On our conveyor's subframe, pairs of short posts carry the roller lanes. I need a member that ties the two posts of a pair together and holds a bracket with a docking sensor.

The datum is midway between the posts. They are 40 mm square steel tubes with centres at ±350 mm, and everything is welded. The bracket stands on top of the member and hooks down behind it; it is made for a member 40 mm high and 40 mm deep. Two M6 bolts clamp it crosswise, at mid-height, at +20 and +96 mm. Each bolt runs in a steel sleeve of 12 mm outside diameter, welded into both faces. In an emergency stop a post passes on about 790 N lengthways. We make 120 a year, coated after welding.

The bracket and the posts both call for 40 mm, so I use 40 × 40 mm square tube of S235 with a 3 mm wall. It is sawn square to 660 mm, the clear distance between the posts, and butts against them for welding.

Strength isn't the question: 790 N over about 440 mm² is 1.8 MPa. The wall is there for the welds and for the sleeves.

A bolt through an empty tube would pull its walls in, hence the sleeves. They need a hole in both faces, so two 12.2 mm holes pass right through at +20 and +96 mm. The 0.2 mm lets a sleeve slide in and still leaves a tight joint to weld.

The tube has no other features.

CAD program (OpenSCAD, mm):

```openscad
// Upper tube.

$fn = 96;

SUB_L = 1600;
TUBE = 40;
TUBE_T = 3;
TUBE_R = 4;
SUB_X = (SUB_L - TUBE) / 2;
SLEEVE_D = 12;
POST_X = [80, SUB_X];
UPPER_X = (POST_X[0] + POST_X[1]) / 2;
DOCK_X = 398;
DOCK_BOLTS = [52, 128];
SLEEVE_HOLE = SLEEVE_D + 0.2;

eps = 0.01;

module rounded_rectangle(width, height, r) {
    offset(r) offset(delta = -r) square([width, height], center = true);
}

// Hollow section along x, about the origin.
module tube(width, height, wall, r, length) {
    rotate([90, 0, 90])
        linear_extrude(length, center = true)
            difference() {
                rounded_rectangle(width, height, r);
                rounded_rectangle(width - 2 * wall, height - 2 * wall, max(r - wall, 0.5));
            }
}

module upper_tube() {
    difference() {
        tube(TUBE, TUBE, TUBE_T, TUBE_R, POST_X[1] - POST_X[0] - TUBE);
        for (u = DOCK_BOLTS)
            translate([DOCK_X + u - UPPER_X, 0, 0])
                rotate([90, 0, 0])
                    cylinder(d = SLEEVE_HOLE, h = TUBE + 2 * eps, center = true);
    }
}

upper_tube();
```
